This panel closes the rear of the control bay in a benchtop vacuum oven and carries its outside connections. 800 a year. x runs from the cabinet's left side, z from the bench, in mm.
- The cabinet's rear face spans z 32 to 552. The neighbouring cover starts at x 140.5 and insulation inside at x 141.
- M4 nuts in the cabinet: x 36 and 120 at z 44 and 540; x 12 at z 182 and 402.
- The cabinet's rear flanges reach up to z 52 and down to z 532.
- Pump and vent fittings: Ø16 threaded bodies at x 70, z 281.5 and 201.5.
- Circuit breaker: Ø12 bush at x 70, z 130.
- Mains inlet: body 27.1 × 19.6 at x 70, z 85, with M3 screws 20 either side.
- Earth lead: ring lug on an M4 weld stud, inside the panel at x 34, z 115.
- The vent's hose and the mains plug are pushed on by hand. It comes off for service and must be earthed.

Everything the user plugs in at the back meets on one removable sheet, so it can be wired on the bench and closed with six screws. DC01, 1.2 mm thick, is laser cut, folded once and powder coated; a steel panel also takes a welded earth stud. The stud is a separate piece and not in the model; it is welded on before coating, with its thread and flange masked so that the lug meets bare metal.

No screw holds the right edge between z 44 and 540, because the next cover begins there. A 14 mm return along that edge stiffens it against the push of hose and plug. The return is 460 mm high, from z 62 to 522, and so enters the cabinet 10 mm clear of the flanges above and below. Its outside lies at x 140, half a millimetre from the next cover.

The fittings' holes are 16.3 mm and the breaker's is 12.3, which gives each body 0.3 mm of play. The inlet has a 27.5 × 20 mm opening. Beside it are two 4.2 mm holes for M3 clinch nuts, since 1.2 mm of sheet is too thin for a lasting thread.

The model, in build123d:

```python
"""Port panel. Closes the control bay and carries pump port, vent barb, breaker and inlet."""

from build123d import *

CLEAR = {3: 3.4, 4: 4.5, 5: 5.5, 6: 6.6}
CLINCH = {3: (4.2, 6.3, 1.5), 4: (5.4, 7.9, 2), 5: (6.4, 8.7, 2), 6: (8.7, 11, 4)}  # shank, body, height
PANEL_PLAY = 0.3
DEPTH = 449
HEIGHT = 552
FOOT_H = 32
MID_Z = (FOOT_H + HEIGHT) / 2
PAN_T = 1.2
PARTITION_X = 140
COVER_INSET, COVER_SCREW_INSET, COVER_CORNER, PORT_RETURN, PORT_RETURN_H = 3, 12, 3, 14, 460
COVER_ROWS, COVER_SIDE_ROWS = (FOOT_H + COVER_SCREW_INSET, HEIGHT - COVER_SCREW_INSET), (MID_Z - 110, MID_Z + 110)
PORT_PANEL_SCREWS = [(x, z) for x in (36, 120) for z in COVER_ROWS] + [(COVER_SCREW_INSET, z) for z in COVER_SIDE_ROWS]
PANEL_BUSH_D = 12
COLUMN_X = 70
VALVE_Z = (247, 167)  # vacuum, vent
BODY_FLAT = 17.5
NIPPLE_D = 16
ELBOW_RISE = 17
PORT_Y = DEPTH + PAN_T
PORT_Z = [z + BODY_FLAT + ELBOW_RISE for z in VALVE_Z]
INLET_Z, INLET_CUT, INLET_HOLES, BREAKER_Z = 85, (27.5, 20), [(-20, 0), (20, 0)], 130  # IEC 60320 C14
CUT = Mode.SUBTRACT


def level(on):
    return on if isinstance(on, Plane) else Plane.XY.offset(on)


def discs(d, points=((0, 0),), on=0):
    with BuildSketch(level(on)) as sketch:
        with Locations(*points):
            Circle(d / 2)
    return sketch.sketch


def oblongs(w, h, r=0, points=((0, 0),), on=0):
    with BuildSketch(level(on)) as sketch:
        with Locations(*points):
            if r:
                RectangleRounded(w, h, r)
            else:
                Rectangle(w, h)
    return sketch.sketch


def outline(points, on=0):
    """A polygon; a third number on a corner is its radius."""
    corners = [p[:2] for p in points]
    clockwise = sum(a[0] * b[1] - b[0] * a[1] for a, b in zip(corners, corners[1:] + corners[:1])) < 0
    with BuildSketch(level(on)) as sketch:
        Polygon(*(corners[::-1] if clockwise else corners), align=None)
        for x, y, radius in (p for p in points if len(p) == 3):
            fillet(sketch.vertices().sort_by_distance((x, y, 0))[0], radius)
    return sketch.sketch


def bent(points, t, on, r=None):
    """The section of a sheet along its middle line, with bends of inside radius r, or else t."""
    path, r = [Vector(*p) for p in points], r or t
    ways = [(b - a).normalized() for a, b in zip(path, path[1:])]
    sides = []
    for side in (1, -1):
        out = [Vector(-w.Y, w.X) * (side * t / 2) for w in ways]
        edge = [tuple(path[0] + out[0])[:2]]
        for k in range(1, len(ways)):
            inside = ways[k - 1].cross(ways[k]).Z * side > 0
            corner = path[k] + (out[k - 1] + out[k]) / (1 + ways[k - 1].dot(ways[k]))
            edge.append((corner.X, corner.Y, r if inside else r + t))
        sides.append(edge + [tuple(path[-1] + out[-1])[:2]])
    return outline(sides[0] + sides[1][::-1], on)


def shifted(points, x, y):
    return [(x + u, y + v) for u, v in points]


def across(y):
    """The upright plane at y, sketched in x and z; it extrudes toward the front."""
    return Plane.XZ.offset(-y)


m, face, right = PAN_T / 2, across(PORT_Y), PARTITION_X - 2 * PAN_T - 1
with BuildPart() as part:
    extrude(oblongs(right - COVER_INSET, HEIGHT - FOOT_H - 2 * COVER_INSET, COVER_CORNER, [((right + COVER_INSET) / 2, MID_Z)], face), PAN_T)
    path = [(COLUMN_X, PORT_Y - m), (PARTITION_X - m, PORT_Y - m), (PARTITION_X - m, PORT_Y - PORT_RETURN)]
    extrude(bent(path, PAN_T, MID_Z), PORT_RETURN_H / 2, both=True)
    extrude(discs(CLEAR[4], PORT_PANEL_SCREWS, face), PAN_T, mode=CUT)
    extrude(discs(NIPPLE_D + PANEL_PLAY, [(COLUMN_X, z) for z in PORT_Z], face), PAN_T, mode=CUT)
    extrude(discs(PANEL_BUSH_D + PANEL_PLAY, [(COLUMN_X, BREAKER_Z)], face), PAN_T, mode=CUT)
    extrude(oblongs(*INLET_CUT, 2, [(COLUMN_X, INLET_Z)], face), PAN_T, mode=CUT)
    extrude(discs(CLINCH[3][0], shifted(INLET_HOLES, COLUMN_X, INLET_Z), face), PAN_T, mode=CUT)

result = part.part
```
